Job: open the two arms of a hand cherry pitter after each squeeze, and pull the plunger out of the fruit.

Datum is the 3 mm pivot rivet. The lower arm's floor takes one end 51 mm ahead of it and 11.7 mm below. The upper arm takes the other under its roof, 81 mm ahead and 9.0 mm above, in that arm's own axes. The arm tilts nose-up by 40° open, 25° half shut and 11.5° shut.

You pass between cheeks 13.0 mm apart. Stay within 4 mm behind the rivet, where a latch turns. The spring mustn't creep forward in use.

At 38° the fruit comes off, and the plunger, 110 mm out, should still get at least 1.5 N. Shut, the thumb at 82 mm should feel no more than 10 N. Life 10,000 squeezes, in acid juice and dishwashers, with no turns that trap pulp. 200,000 a year.

Both ends lie ahead of the pivot, so a V of flat strip fits, with the rivet inside its fold. The fold has 2.4 mm inside radius and hooks behind the rivet, which stops the creep. Nothing is coiled, so it rinses.

The strip is hard 301, 12 × 0.6 mm, half a millimetre clear of each cheek. Legs of 45.7 and 80 mm give about 14 N mm per degree. It is formed 28° wider than it sits at 25°, so it is free at 53°. At 38° the plunger gets 15 × 14 / 110 = 1.9 N. Shut, 41.5 × 14 = 580 N mm is 7.1 N at the thumb, and a little more as the long leg bows against the roof.

That moment over a section modulus of 0.72 mm³ is 810 MPa. The estimate with bowing is 950, and 1025 inside the fold: enough for 10,000 squeezes by estimate, still to be tested.

The strip is cropped and bent across the grain on a multi-slide. The upper end is bent away from the roof, so that it slides there without digging in. The toe is bent down to the floor and stands on its edge.

The part in OpenSCAD (millimetres):

```openscad
// Leaf spring, drawn as it sits with the arm at 25°, its legs 37° apart. It is formed with them 65° apart.

$fn = 96;

PIVOT_D = 3;
SPRING_T = 0.6;
SPRING_W = 12;
SPRING_SLOPE = 8;
FOLD_R = 2.4;     // the fold
SPRING_V = 37;    // the upper leg
FOLD_BEARS = 55;  // how far round the pivot rivet the fold bears
SPRING_LEGS = [   // length, turn and inner radius of the bend after it
    [2.8, -28, 8],                   // toe
    [45.7, 180 - SPRING_V, FOLD_R],  // lower leg
    [80, 20, 4],                     // upper leg
    [3, 0, 0]                        // its end
];

function polar(length, angle) = length * [cos(angle), sin(angle)];

// The middle line of a bent strip: its points with their headings.
function strip_line(at, heading, legs, t, i = 0) =
    i == len(legs) ? [[at, heading]] :
    let (
        turn = legs[i][1],
        arm = sign(turn) * (legs[i][2] + t / 2),
        centre = at + polar(legs[i][0], heading) + polar(arm, heading + 90),
        steps = ceil(abs(turn) / 360 * $fn),
        bend = [
            for (k = [0 : 1 : steps - 1])
                let (angle = heading + turn * k / steps)
                    [centre - polar(arm, angle + 90), angle]
        ],
        next = heading + turn
    )
    concat(
        [[at, heading]],
        bend,
        strip_line(centre - polar(arm, next + 90), next, legs, t, i + 1)
    );

// Laid so that the pivot rivet bears in the fold.
function spring_line() =
    let (
        heading = SPRING_SLOPE - SPRING_LEGS[0][1],
        lower = strip_line([0, 0], heading, [SPRING_LEGS[0], [SPRING_LEGS[1][0], 0, 0]], SPRING_T),
        fold = lower[len(lower) - 1][0] + polar(FOLD_R + SPRING_T / 2, SPRING_SLOPE + 90),
        shift = polar(PIVOT_D / 2 - FOLD_R, -FOLD_BEARS) - fold
    )
    strip_line(shift, heading, SPRING_LEGS, SPRING_T);

module strip(line, t) {
    left = [for (s = line) s[0] + polar(t / 2, s[1] + 90)];
    right = [
        for (i = [len(line) - 1 : -1 : 0])
            line[i][0] - polar(t / 2, line[i][1] + 90)
    ];
    polygon(concat(left, right));
}

rotate([90, 0, 0])
    linear_extrude(height = SPRING_W, center = true)
        strip(spring_line(), SPRING_T);
```
